All cables of a wall-mounted welding robot enter through one box on its base. Please design that box; we need 1,000 a year.

Measure y from the base's middle and z out from its mounting face, which a plate holds 20 mm off the wall. The base offers a flat pad, y ±76 and z 10 to 190, with an opening y ±46, z 52 to 166. Four M5 threads lie at y ±67, z 60 and 168. A flat gasket, 1.25 mm thick when squeezed, goes between.

The box carries:
- a heavy-duty socket: flange 93 × 43 mm, body 64 × 34 mm, four M4 threads on 83 × 32 mm, screwed from behind;
- two M20 sockets and one M14 union, with 10 mm of thread and 3 mm nuts, 24 and 18 mm across flats.

Cables need 55 mm behind the panel to turn into the opening. The panel faces up, in spatter and dust, and plugs are pushed in by hand.

The box needs a flat sealing rim, a flat panel and closed corners under falling dust. Folded sheet would need welded corners, so it is sand cast in A356 and milled on two faces.

The flange is 152 × 148 mm and 6 mm thick, so it stays on the pad and squeezes the gasket evenly. The body is 108 mm wide, which leaves the M5 heads at ±67 mm free beside it. Its 6 mm walls lean 1.5 mm over the depth to leave the sand.

The panel is milled to 3 mm. With a 3 mm nut, that uses 6 of the sockets' 10 mm of thread. Total depth is 68.75 mm, so 65.75 mm remain for the cables, against 55 asked.

The large socket sits nearest the wall, in a 65 × 35 mm window. The three round ones stand in a triangle beyond it, about 35 mm from the middle one to each of the others, so the nuts can be turned.

CAD program (FreeCAD, mm):

```python
"""Connector box."""

import math
import FreeCAD as App
import Part
from FreeCAD import Vector

CLEARANCE = {4: 4.5, 5: 5.5}  # ISO 4762 screws
RUBBER_ROOM = 1.25


def corners(u0, u1, v0, v1):
    return ((u0, v0), (u1, v0), (u1, v1), (u0, v1))


def shifted(points, by):
    """The rectangle through the points, with its sides moved inward."""
    (u0, v0), (u1, v1) = points[0], points[2]
    return corners(u0 + by, u1 - by, v0 + by, v1 - by)


def outline(x, points, radius=0):
    """A rectangle with rounded corners, across the x axis."""
    spots = [Vector(x, *p) for p in points]
    if not radius:
        return Part.makePolygon(spots + spots[:1])
    arcs = []
    for k, p in enumerate(spots):
        back = (spots[k - 1] - p).normalize()
        ahead = (spots[(k + 1) % 4] - p).normalize()
        middle = p + (back + ahead) * (radius * (1 - math.sqrt(0.5)))
        arcs.append((p + back * radius, middle, p + ahead * radius))
    edges = []
    for k, arc in enumerate(arcs):
        edges.append(Part.Arc(*arc).toShape())
        edges.append(Part.LineSegment(arc[2], arcs[(k + 1) % 4][0]).toShape())
    return Part.Wire(edges)


def pad(points, radius, start, end):
    return Part.Face(outline(start, points, radius)).extrude(Vector(end - start, 0, 0))


def discs(diameter, points, start, end):
    return [Part.makeCylinder(diameter / 2, end - start, Vector(start, *at), Vector(1, 0, 0)) for at in points]


STOCK = 2.5  # machining stock on cast faces
BASE_PAD = 142  # from the base's middle, where x is 0, to its pad; the panel looks toward -x
LID_SEAT = -BASE_PAD - RUBBER_ROOM
BOX, BOX_FLANGE, BOX_FACE, BOX_WALL, BOX_PANEL = corners(-54, 54, 46, 182), corners(-76, 76, 40, 188), -212, 6, 3
BOX_SCREW_SEAT = LID_SEAT - 6
BOX_SCREWS = corners(-67, 67, 60, 168)
MAIN_SOCKET, MAIN_SOCKET_HOLE = (0, 84), corners(-32.5, 32.5, -17.5, 17.5)  # heavy-duty connector, size 10B
MAIN_SOCKET_SCREWS = corners(-41.5, 41.5, -16, 16)
WELD_SOCKET, GAS_SOCKET, FEEDER_SOCKET = (0, 128), (26, 152), (-26, 152)
PANEL_SOCKETS = ((WELD_SOCKET, 20), (GAS_SOCKET, 14), (FEEDER_SOCKET, 20))  # place and hole
SOCKET_CORNER = 3.5


def box_casting():
    flange = pad(BOX_FLANGE, 8, BOX_SCREW_SEAT, LID_SEAT + STOCK)
    body = Part.makeLoft([outline(BOX_SCREW_SEAT, BOX, 8),
                          outline(BOX_FACE - STOCK, shifted(BOX, 1.5), 8)], True, True)
    cavity = Part.makeLoft([outline(LID_SEAT + STOCK, shifted(BOX, BOX_WALL), 3),
                            outline(BOX_FACE + BOX_PANEL, shifted(BOX, BOX_WALL + 1.5), 3)], True, True)
    return flange.fuse(body).removeSplitter().cut(cavity)


casting = box_casting()

# flange face and panel face
cuts = [pad(BOX_FLANGE, 0, LID_SEAT, LID_SEAT + STOCK), pad(BOX, 0, BOX_FACE - STOCK, BOX_FACE)]

# connector box holes
cuts += discs(CLEARANCE[5], BOX_SCREWS, BOX_SCREW_SEAT, LID_SEAT)

# main socket window and holes
main_socket = [pad(MAIN_SOCKET_HOLE, SOCKET_CORNER, BOX_FACE, BOX_FACE + BOX_PANEL + 0.5)]
main_socket += discs(CLEARANCE[4], MAIN_SOCKET_SCREWS, BOX_FACE, BOX_FACE + BOX_PANEL)
cuts += [tool.translated(Vector(0, *MAIN_SOCKET)) for tool in main_socket]

# socket holes
for at, hole in PANEL_SOCKETS:
    cuts += discs(hole + 0.5, (at,), BOX_FACE, BOX_FACE + BOX_PANEL)

part = casting
for tool in cuts:
    part = part.cut(tool)

result = part
Part.show(result)
```
